Operators carry a full wafer cassette by two folding handles on its top. Design the handle; two per cassette make 3,000 a year. Measure from the hinge axis.

- Each handle must take 135 N upward at its middle.
- It turns on two posts, 100 mm between centres. Each has a slot 8.4 mm wide, with its floor 4.7 mm below the axis, and a fixed 3 mm hinge pin across it.
- A sprung 3 mm ball rises through each slot's floor, directly under the axis. It must hold the handle upright, and also folded.
- The cassette's top is 16.5 mm below the axis. Gloved fingers must fit under the grip.
- The handle folds through at least 90° to either side. Folded inward, it must reach no further than 38 mm from the axis, where the floor of a stacked cassette begins.
- It is wiped with isopropanol or washed in deionised water, and no grease is allowed.

One bent rod gives the grip and both legs without a joint. I use 8 mm stainless 304, which fits the 8.4 mm slots and stands washing without a coating that hands would wear off. It is polished and passivated.

With 135 N at mid-grip, bending gives 135 x 100/4 / 50.3 = 67 MPa, against a yield of 205 MPa. A 6 mm rod would see 159 MPa, which leaves too little for rough handling.

The grip's centreline is 31 mm from the hinge. Upright, that leaves 31 - 4 + 16.5 = 43.5 mm under it for gloved fingers. Folded, the rod reaches 35 mm, within the 38 mm allowed. The bends have a 14 mm radius, 1.75 times the rod's diameter, which it takes cold.

Each leg ends 4 mm below the hinge. A square end would swing a corner of 5.7 mm radius into the slot's floor at 4.7 mm. Rounded by 3 mm, it needs only 4.4 mm. A 2.2 mm conical dimple in each end catches the ball when upright. The hinge holes are 3.1 mm, so they turn freely on the 3 mm pins.

The part in CadQuery (millimetres):

```python
"""Handle. The hinge is the x axis."""

import cadquery as cq

PIN_RUN = 3.1
HANDLE_SPAN = 100
HANDLE_RISE = 31
ROD = 8
BEND_R = 14
HEEL = 4
HEEL_R = 3
DIMPLE = 2.2

leg = HANDLE_SPAN / 2
path = (
    cq.Workplane("XZ")
    .moveTo(-leg, -HEEL)
    .lineTo(-leg, HANDLE_RISE - BEND_R)
    .tangentArcPoint((-leg + BEND_R, HANDLE_RISE), relative=False)
    .lineTo(leg - BEND_R, HANDLE_RISE)
    .tangentArcPoint((leg, HANDLE_RISE - BEND_R), relative=False)
    .lineTo(leg, -HEEL)
)
handle = (
    cq.Workplane("XY", origin=(-leg, 0, -HEEL))
    .circle(ROD / 2)
    .sweep(path)
    .edges("<Z")
    .fillet(HEEL_R)
)

cone = cq.Solid.makeCone(DIMPLE / 2, 0, DIMPLE / 2)
dimples = (
    cq.Workplane("XY", origin=(0, 0, -HEEL))
    .pushPoints([(s * leg, 0) for s in (-1, 1)])
    .eachpoint(lambda loc: cone.moved(loc), useLocalCoordinates=True)
)
pin_hole = cq.Workplane("YZ").circle(PIN_RUN / 2).extrude(HANDLE_SPAN, both=True)

result = handle.cut(dimples).cut(pin_hole)
```
